- One stud, two pivots: a lift actuator's rod end outside a wheelchair's side plate, and the folding backrest inside it.
- Datum: the plate's outer face; outward is positive.
- Side plate: 0 to −12 mm, with an 18 mm reamed hole. Behind it, to −24 mm, a lug with an M16 x 1.5 thread.
- Backrest: an upright from −25.5 to −33.5 mm, with a bush of 10 mm bore.
- Rod end: 42 to 82 mm, with a blind hole to 75.5 mm and a bush of 14 mm bore from its inner face; the bush's flange stands out to 41 mm. An M5 screw in it, at 69.7 mm, with its tip 5 mm from the stud's axis, must keep it on the stud and let it turn.
- Load: 1,000 N across the stud at 62 mm, in either direction.
- It must not work loose.
- 600 a year.

The actuator bends the stud with 1,000 × 0.062 = 62 N m at the plate. There it is 18 mm thick and sees 111 MPa.

A 24 mm hexagon with a flat face is drawn against the plate by the M16 thread. At 60 N m the thread pulls about 19 kN, while the load starts to lift the face's edge only if the pull is below about 13 kN, so the joint stays shut, by a factor of 1.4. Threadlocker in the lug keeps the stud from turning if the faces bed in and some of the pull is lost. The 19 kN put about 170 MPa on the relief behind the thread. With the load reversing as well, I choose hardened and tempered 42CrMo4.

It is turned from hexagon bar in two set-ups and zinc plated. A close pilot fills the plate's hole. Outside, the stud tapers from the hexagon to 18 mm, then steps to the 14 mm journal, with a 5.4 mm wide groove for the M5 screw's tip. Inside is the 10 mm journal. A 7 mm bore, 80 mm deep, takes out about 24 g and costs 2% of the bending strength at the plate.

The model, in CadQuery:

```python
"""Top stud. z runs outward from the wheelchair's middle plane; the side plate's outer face, the brief's datum, is z = 255. In order: backrest journal, thread, pilot, hexagon, actuator journal. The hexagon is tightened to 60 N m."""

import math
import cadquery as cq

HINGE_PLAY = 0.5  # at each side of the backrest
PLATE, THICK_PLATE = 8, 12  # the upright; the side plate and the lug
SIDE_Y = 243
SIDE_FACE = SIDE_Y + THICK_PLATE
LUG_Y = SIDE_Y - THICK_PLATE
UPRIGHT_Y = LUG_Y - HINGE_PLAY - 1 - PLATE  # a bush's flange, 1 thick, lies at each hinge
ACTUATOR_Y = 317
STUD_JOURNAL = 14
TOP_STUD_D, TOP_STUD_FLATS, TOP_STUD_FLANGE, TOP_STUD_BORE = 18, 24, 5, (7, 80)
ROD_END = 40
ROD_GROOVE = 7.7


def spin(*profile):
    """Revolves corners (radius, z) about z."""
    return cq.Workplane("XZ").polyline(profile).close().revolve(360, (0, 0), (0, 1))


def drilled(z, d, depth):
    """A blind hole's tool, up from z, that ends in the drill's point."""
    point = d / 2 / math.tan(math.radians(59))
    return spin((0, z - 0.5), (d / 2, z - 0.5), (d / 2, z + depth), (0, z + depth + point))


TOP_STUD_THREAD = (LUG_Y + 0.5, SIDE_Y - 2.5)
ROD_END_FACE = ACTUATOR_Y - ROD_END / 2

(low, high), flange, r = TOP_STUD_THREAD, SIDE_FACE + TOP_STUD_FLANGE, STUD_JOURNAL / 2 - 0.01
groove, pilot = ACTUATOR_Y + ROD_GROOVE, TOP_STUD_D / 2 - 0.02

stud = spin(
    (0, UPRIGHT_Y), (4.5, UPRIGHT_Y), (4.99, UPRIGHT_Y + 0.5), (4.99, low), (7, low), (8, low + 1), (8, high), (6.9, high), (6.9, SIDE_Y + 0.5), (pilot - 0.5, SIDE_Y + 0.5), (pilot, SIDE_Y + 1),
    (pilot, SIDE_FACE), (11, SIDE_FACE), (11, flange), (TOP_STUD_D / 2, flange + 8), (TOP_STUD_D / 2, ROD_END_FACE - 1), (r, ROD_END_FACE - 1),
    (r, groove - 2.7), (4.8, groove - 2.7), (4.8, groove + 2.7), (r, groove + 2.7), (r, groove + 4.5), (r - 0.5, groove + 5), (0, groove + 5),
)
hexagon = (
    cq.Workplane("XY")
    .workplane(offset=SIDE_FACE)
    .polygon(6, 2 * TOP_STUD_FLATS / math.sqrt(3))
    .extrude(TOP_STUD_FLANGE)
)

result = stud.union(hexagon).cut(drilled(UPRIGHT_Y, *TOP_STUD_BORE))
```
